At the front edge of a tow tractor's 2 mm steel roof hang two hinges that carry a 7 kg hood, helped by two gas struts of 100 N. The thin edge needs support from below. Take the roof's underside and front edge as datum: each hinge, 188 mm left or right of the middle, has three M5 screws, two of them 29 mm behind the edge and 26 mm to either side of the hinge's middle, the third 51 mm behind the edge on that middle. The roof is flat for 302 mm each way at the edge and 295 mm each way 70 mm behind it, and slots for the hinge knuckles reach 9 mm back from the edge. Screws are driven from above, with no access below. 150 a year.

Hood and struts together load the edge with at most about 270 N, or 135 N at each hinge. A bent angle of S235 under the roof turns the floppy edge into a beam and gives the screws their thread.

The sheet is 5 mm because the M5 screws thread straight into it: six turns, with no nuts to hold from below. The flat leg starts 16 mm behind the roof's edge, clear of the knuckle slots, and is 58 mm deep, so all six holes lie on it. The other leg points down at the rear, 40 mm high overall, behind the last screw.

Spanning the flat part of the roof, the angle bends by about 0.05 mm and sees under 10 MPa. Its length of 570 mm stops at least 10 mm short of the roof's welded edge on each side. It is laser-cut, bent, tapped in a drill jig and welded to the roof.

The part in FreeCAD (millimetres):

```python
"""Roof stiffener. It carries the hood's hinges across the roof's front edge.

The origin is the vehicle's: the roof's underside is z = 813, its front edge is y = -17, and y runs rearward.
"""

import FreeCAD as App
import Part
from FreeCAD import Vector
from math import sqrt

SIDES = (1, -1)  # left, right
ROOF_Z = 813
HINGE_X = 188
HINGE_Y = -16
ROOF_LEAF_SCREWS = ((-26, 28), (26, 28), (0, 50))
DOUBLER_T, STIFFENER_HALF, STIFFENER_Y0, STIFFENER_Y1, STIFFENER_H = 5, 285, -1, 52, 35


def point(y, z):
    return Vector(-STIFFENER_HALF, y, z)


def holes(spots, d, z0, z1):
    return [Part.makeCylinder(d / 2, z1 - z0, Vector(x, y, z0)) for x, y in spots]


def leaf_screws(pattern, sides=SIDES):
    return [(k * HINGE_X + u, HINGE_Y + v) for k in sides for u, v in pattern]


under = ROOF_Z - DOUBLER_T
bottom = under - STIFFENER_H

# The bend's inside radius is the sheet's thickness
inner, outer = DOUBLER_T, 2 * DOUBLER_T
bend_y, bend_z = STIFFENER_Y1 - inner, under - inner


def bend(radius):
    middle = radius / sqrt(2)
    return Part.Arc(
        point(bend_y + radius, bend_z),
        point(bend_y + middle, bend_z + middle),
        point(bend_y, bend_z + radius),
    ).toShape()


profile = Part.Wire([
    Part.makeLine(point(STIFFENER_Y1, bottom), point(STIFFENER_Y1, bend_z)),
    bend(inner),
    Part.makeLine(point(bend_y, under), point(STIFFENER_Y0, under)),
    Part.makeLine(point(STIFFENER_Y0, under), point(STIFFENER_Y0, ROOF_Z)),
    Part.makeLine(point(STIFFENER_Y0, ROOF_Z), point(bend_y, ROOF_Z)),
    bend(outer),
    Part.makeLine(point(bend_y + outer, bend_z), point(bend_y + outer, bottom)),
    Part.makeLine(point(bend_y + outer, bottom), point(STIFFENER_Y1, bottom)),
])
angle = Part.Face(profile).extrude(Vector(2 * STIFFENER_HALF, 0, 0))
angle = angle.cut(holes(leaf_screws(ROOF_LEAF_SCREWS), 5, under, ROOF_Z))

result = angle
Part.show(result)
```
